- Role: carry a robot's levelling rocker on the elbow's axis, and hold the elbow's servo inside it.
- Datum: the forearm's outer face, on the elbow's axis; plus is outward.
- Forearm: an open 184 mm bore, with iron round it out to 266 mm. A reducer in grease begins at −30.
- Servo: flange seat at −10, pilot 110, four M8 on 145, corners on 164 mm. Its body points outward. An O-ring in its flange, 116 x 2.5, seals on the seat, and its shaft has a seal against grease.
- Rocker: two sealed ball bearings, 190 x 240 x 24, side by side from 22.7 to 70.7. The rocker's hub begins at 17 and ends at 70.
- The bearings must be clamped from outside.
- Radial load about 3 kN, up to some 25 kN in an overrun (estimate).
- Grease must not reach the servo's pocket.
- 120 a year.

The bearings have a 190 mm bore and the servo's corners need 164 mm, so the journal is a sleeve with a 168 mm pocket. That leaves an 11 mm wall, ample for 25 kN, and C45 is enough.

It is turned from hollow bar. The bearing seat and the 184 mm spigot are ground in one chucking, which keeps the rocker's axis true to the spigot.

A 250 mm flange, 14 mm thick, takes twelve M8 screws. Their heads are sunk 8 mm, so 3 mm stays free under the rocker's hub. The spigot ends at −27, 3 mm short of the reducer, and has an O-ring groove.

The servo's floor is 17 mm thick. Its four M8 holes are blind and leave about 2 mm of metal toward the grease. The journal ends at 70, 0.7 mm short of the bearings, so that a ring on its eight M5 threads presses on them and not on the journal.

The model, in CadQuery:

```python
"""Rocker journal. Z runs outward along the elbow's axis; the forearm's outer face, the brief's datum, is at Z = 22."""

from math import radians, tan
import cadquery as cq

LEAD_IN = 0.8
FIT = 0.02  # play of a pilot in its H7 bore
M5 = 0.03
PITCH = {5: 0.8, 8: 1.25}
CORE_DRILL = {5: 4.2, 8: 6.8}
CLEARANCE = {8: 9}
HEAD_SEAT = {8: 14}
DRILL_POINT = 140

SERVO_PILOT, SERVO_PCD = 110, 145  # 130 frame
ELBOW_SPIGOT = 184
FORE_HUB_FAR = 22
JOURNAL_FLOOR, ELBOW_SERVO_SEAT, JOURNAL_FLANGE, JOURNAL_FLANGE_D, JOURNAL_POCKET = -5, 12, 36, 250, 168
JOURNAL_SCREWS_PCD = 226
ROCKER_BEARING, ROCKER_FAR = (190, 240, 24), 92  # two 61838
RING_NIP = 0.7  # they stand so far out of hub and journal, so that both rings clamp even the narrowest pair
ROCKER_BEARING_Y = ROCKER_FAR + RING_NIP - 2 * ROCKER_BEARING[2]
INNER_RING_D = 202
INNER_RING_SCREWS_PCD = 179
JOURNAL_END = ROCKER_FAR
JOURNAL_GROOVE = (179.2, 14, 10)


def tapped(z, pcd, count, start, thread, depth):
    """Blind tapped holes on a pitch circle, down from the height z."""
    r, core = thread / 2, CORE_DRILL[thread] / 2
    bottom = -depth - 3 * PITCH[thread]
    hole = (
        cq.Workplane("XZ")
        .polyline([
            (0, 0), (r, 0), (r, -depth), (core, -depth), (core, bottom),
            (0, bottom - core / tan(radians(DRILL_POINT / 2))),
        ])
        .close()
        .revolve(360, (0, 0, 0), (0, 1, 0))
        .val()
    )
    return (
        cq.Workplane("XY", origin=(0, 0, z))
        .polarArray(pcd / 2, start, 360, count)
        .eachpoint(lambda spot: hole.moved(spot), True)
    )


seat_r = (ROCKER_BEARING[0] + M5) / 2
shoulder_r = INNER_RING_D / 2
flange_r = JOURNAL_FLANGE_D / 2
spigot_r = (ELBOW_SPIGOT - FIT) / 2
pocket_r = JOURNAL_POCKET / 2
pilot_r = SERVO_PILOT / 2

# The outside from the far end down, then the bore back up, with a lead-in on every edge that stands out
profile = [
    (seat_r - LEAD_IN, JOURNAL_END),
    (seat_r, JOURNAL_END - LEAD_IN),
    (seat_r, ROCKER_BEARING_Y),
    (shoulder_r - LEAD_IN, ROCKER_BEARING_Y),
    (shoulder_r, ROCKER_BEARING_Y - LEAD_IN),
    (shoulder_r, JOURNAL_FLANGE),
    (flange_r - LEAD_IN, JOURNAL_FLANGE),
    (flange_r, JOURNAL_FLANGE - LEAD_IN),
    (flange_r, FORE_HUB_FAR + LEAD_IN),
    (flange_r - LEAD_IN, FORE_HUB_FAR),
    (spigot_r, FORE_HUB_FAR),
    (spigot_r, JOURNAL_FLOOR + LEAD_IN),
    (spigot_r - LEAD_IN, JOURNAL_FLOOR),
    (pilot_r + LEAD_IN, JOURNAL_FLOOR),
    (pilot_r, JOURNAL_FLOOR + LEAD_IN),
    (pilot_r, ELBOW_SERVO_SEAT - LEAD_IN),
    (pilot_r + LEAD_IN, ELBOW_SERVO_SEAT),
    (pocket_r, ELBOW_SERVO_SEAT),
    (pocket_r, JOURNAL_END - LEAD_IN),
    (pocket_r + LEAD_IN, JOURNAL_END),
]
journal = cq.Workplane("XZ").polyline(profile).close().revolve(360, (0, 0, 0), (0, 1, 0))

groove = (
    cq.Workplane("XY", origin=(0, 0, JOURNAL_GROOVE[2]))
    .circle(ELBOW_SPIGOT / 2 + 1)
    .circle(JOURNAL_GROOVE[0] / 2)
    .extrude(JOURNAL_GROOVE[1] - JOURNAL_GROOVE[2])
)
journal = journal.cut(groove)

# flange screws
journal = (
    journal.copyWorkplane(cq.Workplane("XY", origin=(0, 0, JOURNAL_FLANGE)))
    .polarArray(JOURNAL_SCREWS_PCD / 2, 0, 360, 12)
    .cboreHole(CLEARANCE[8], HEAD_SEAT[8], 8)
)

# ring screws
journal = journal.cut(tapped(JOURNAL_END, INNER_RING_SCREWS_PCD, 8, 22.5, 5, 13))

# servo screws
journal = journal.cut(tapped(ELBOW_SERVO_SEAT, SERVO_PCD, 4, 45, 8, 10))  # blind: grease lies behind

result = journal
```
